- Swinging arm that carries one driven wheel of a 54 kg indoor robot and presses it to the floor.
- Datum: the pivot axis. A 10 mm shoulder screw runs in two flanged plain bushes, 12 outside and 10 long with 1 mm flanges, between fork lugs 30.2 apart.
- Wheel axle: 15 diameter with flats 13 apart, 105 behind and 20 below the pivot. A cap, 44 long, clamps it from below with four M5 screws on 14 x 30.
- A fixed upright rod, 9 diameter, stands 167 behind the pivot. It steps to 13 at 34 above the pivot. A coil spring round it, 22 outside, pushes down with 45 to 88 N on a face 17 above the pivot.
- The chassis top lies 16 below the pivot and is open around the axle.
- The wheel rises 10 and drops 12, with a firm stop at each end.
- Tyre load up to 166 N, 48 outboard of the arm's middle; motor reaction 8 N m.
- 400 a year.

The arm has to hold a bush bore, an axle seat and a spring seat in true relation, so I mill it from 30 mm flat bar in 6061-T6 and face both sides to 28: as supplied, a bar's thickness can be out by more than the fork's play. With two 1 mm bush flanges it fills the 30.2 fork with 0.2 of play.

The axle sits in a notch 15.2 wide and 3 deep. Its upper flat bears on the notch's roof and its lower one on the cap, and together these take the motor's 8 N m. The four M5 threads are 14 deep.

Behind the axle the underside steps up to leave a tail 12 thick. At its root the spring gives 88 x 33 / 672 = 4 MPa, so clearance sets the shape here and strength doesn't. The tail's end lands on the chassis at full drop, and its top meets the rod's step at full rise, so no separate stops are needed.

The rod passes through a 15 x 10 slot. Its length leaves 3 mm each way for the arc, which uses about 2.4.

The model, in build123d:

```python
"""Wheel arm. About its pivot; it takes the axle between flats and the spring on its tail."""

from build123d import *

def grid(dx, dy, x=0, y=0):
    return [(x + i * dx / 2, y + j * dy / 2) for i in (1, -1) for j in (1, -1)]


PITCH = {3: 0.5, 4: 0.7, 5: 0.8, 6: 1, 8: 1.25}
TAP_DRILL = {3: 2.5, 4: 3.3, 5: 4.2, 6: 5, 8: 6.8}
LEAD_IN = 0.5
WHEEL_D = 140
AXLE_Z, AXLE_D, AXLE_FLATS = WHEEL_D / 2, 15, 13
WHEEL_ARM_W = 28
PIVOT_Y = -105
PIVOT_Z = 90
PIVOT_BOSS = 24
BUSH = (12, 18, 1, 10)  # outside, flange, its thickness, length
CLAMP_L = 44
CLAMP_GAP = 1
CLAMP_SEAT = 3
CLAMP_SCREWS = grid(14, 30)
CAP_TOP_Z = AXLE_Z + AXLE_FLATS / 2 - CLAMP_SEAT - CLAMP_GAP
TAIL_Z, TAIL_END_Y, ROD_Y, ROD_SLOT = (95, 107), 76, 62, (15, 10)
DOWN = (Align.CENTER, Align.CENTER, Align.MAX)


def facing(point, way, x=None):
    """A place whose z axis points that way."""
    return Plane(point, x, way).location if x else Plane(point, z_dir=way).location


def bores(places, d, depth):
    with Locations(*places):
        Cylinder(d / 2, depth, align=DOWN, mode=Mode.SUBTRACT)


def tapped(places, d, depth):
    """Blind threads, drilled three pitches deeper."""
    bores(places, d, depth)
    bores(places, TAP_DRILL[d], depth + 3 * PITCH[d])


seat, half, (arch_z, top) = CAP_TOP_Z + CLAMP_GAP, CLAMP_L / 2, TAIL_Z
low, nose = PIVOT_Z - PIVOT_BOSS / 2, PIVOT_Y - PIVOT_BOSS / 2
outline = [(nose, low), (-half - 5, PIVOT_Z), (-half - 1, seat), (half + 1, seat), (half + 7, arch_z), (TAIL_END_Y, arch_z), (TAIL_END_Y, top), (nose, top)]
with BuildPart() as arm:
    with BuildSketch(Plane.YZ) as side:
        Polygon(*[(y - PIVOT_Y, z - PIVOT_Z) for y, z in outline], align=None)
        fillet(side.vertices().group_by(Axis.X)[0], PIVOT_BOSS / 2 - 2)
        fillet([side.vertices().sort_by_distance((outline[k][0] - PIVOT_Y, outline[k][1] - PIVOT_Z))[0] for k in (1, 4)], 8)
        Circle(BUSH[0] / 2, mode=Mode.SUBTRACT)
    extrude(amount=WHEEL_ARM_W / 2, both=True)
    chamfer(arm.edges().filter_by(GeomType.CIRCLE).filter_by(lambda e: abs(e.radius - BUSH[0] / 2) < 0.01), LEAD_IN)
    with Locations((0, -PIVOT_Y, seat - PIVOT_Z)):
        Box(WHEEL_ARM_W, AXLE_D + 0.2, 2 * CLAMP_SEAT, mode=Mode.SUBTRACT)
    tapped([facing((x, y - PIVOT_Y, seat - PIVOT_Z), (0, 0, -1)) for x, y in CLAMP_SCREWS], 5, 14)
    with BuildSketch():
        with Locations((0, ROD_Y - PIVOT_Y)):
            SlotOverall(*ROD_SLOT, 90)
    extrude(amount=PIVOT_BOSS, both=True, mode=Mode.SUBTRACT)

result = arm.part
```
